Joins two steel rods that cross at right angles in a tray rack, and guides the tray.

- Datum: where the rods' axes would meet; both lie level, at the same height.
- Side rod: 6 mm, runs past. It is straight for 18 mm one way, up to an upright, and for 21 mm the other way.
- Cross rod: 8 mm, ends 8 mm short of the datum. A like joint at its far end faces the other way, and the rack's frames close on both.
- The tray's underside lies 7 mm above the axes, and its edge 17 mm inboard of the side rod. Trays are pushed in along the side rod and mustn't wander.
- Load under 20 N; hot washing, food contact.
- 3,200 a year.

At 3,200 a year a small mould pays, and it lets one piece hold both rods and guide the tray. Polypropylene stands hot washing and food.

The side rod enters an open jaw with a flared mouth. It needs no snap, because the frames hold the clips on from both ends. The jaw reaches 17.9 mm each way, just short of the upright, which keeps the clip from tipping.

The cross rod presses into a 7.9 mm socket, 24 mm deep, in a 14 mm round boss. The boss's top is 7 mm above the axes, level with the tray's underside. Above it stands a 2.5 mm fin whose sloped edge centres the tray; a second fin lies below.

The mould opens along the side rod, so the jaw tapers by 0.6 degrees from its middle to both ends. A side core forms the socket.

The model, in CadQuery:

```python
"""Rod clip. Forks over a side rod along z, next to an upright; its fin guides the tray's edge. The origin is the datum, y is up, and the cross rod comes in from -x. It is moulded along z."""

import cadquery as cq

HOOP_Y = 330
HOOP_TUBE = 20
ROD_DROP = 7
SIDE_ROD_D = 6
ROD_SEAT = 7.9
CROSS_ROD_Y = 302
CLIP_SEAT = 8
CLIP_L = 32

r = SIDE_ROD_D / 2 + 0.03
mouth = r + (3.8 - r) * (5.5 - 3) / (6 - 3)  # half the jaw's opening at its tips

jaw = (
    cq.Workplane("XY")
    .moveTo(-2, -5.6)
    .lineTo(4.5, -5.6)
    .tangentArcPoint((5.5, -4.6), relative=False)
    .lineTo(5.5, -mouth)
    .lineTo(3, -r)
    .lineTo(0, -r)
    .threePointArc((-r, 0), (0, r))
    .lineTo(3, r)
    .lineTo(5.5, mouth)
    .lineTo(5.5, 4.6)
    .tangentArcPoint((4.5, 5.6), relative=False)
    .lineTo(-2, 5.6)
    .tangentArcPoint((-6, 1.6), relative=False)
    .lineTo(-6, -1.6)
    .tangentArcPoint((-2, -5.6), relative=False)
    .close()
    .extrude(HOOP_Y - HOOP_TUBE / 2 - CROSS_ROD_Y - 0.1, taper=0.6)
    .mirror("XY", union=True)
)

socket = (
    cq.Workplane("XY")
    .polyline([(-CLIP_L, 0), (-4, 0), (-4, 3.5), (-6, ROD_DROP), (-CLIP_L, ROD_DROP)])
    .close()
    .revolve(360, (0, 0, 0), (1, 0, 0))
)

lower_fin = (
    cq.Workplane("XY")
    .polyline([(-26, -5), (-14, -20), (2, -20), (2, -5)])
    .close()
    .extrude(1.25, both=True)
    .edges("|Z").edges("<Y").fillet(4)
)

upper_fin = (
    cq.Workplane("XY")
    .polyline([(2, 5), (2, 20), (-8, 20), (-16, 5)])
    .close()
    .extrude(1.25, both=True)
    .edges("|Z").edges(">Y").edges(">X").fillet(4)
    .edges("|Z").edges(">Y").edges("<X").fillet(3)
)

bore = (
    cq.Workplane("YZ", origin=(-CLIP_L, 0, 0))
    .circle(ROD_SEAT / 2)
    .extrude(CLIP_L - CLIP_SEAT)
)

result = jaw.union(socket).union(lower_fin).union(upper_fin).cut(bore)
```
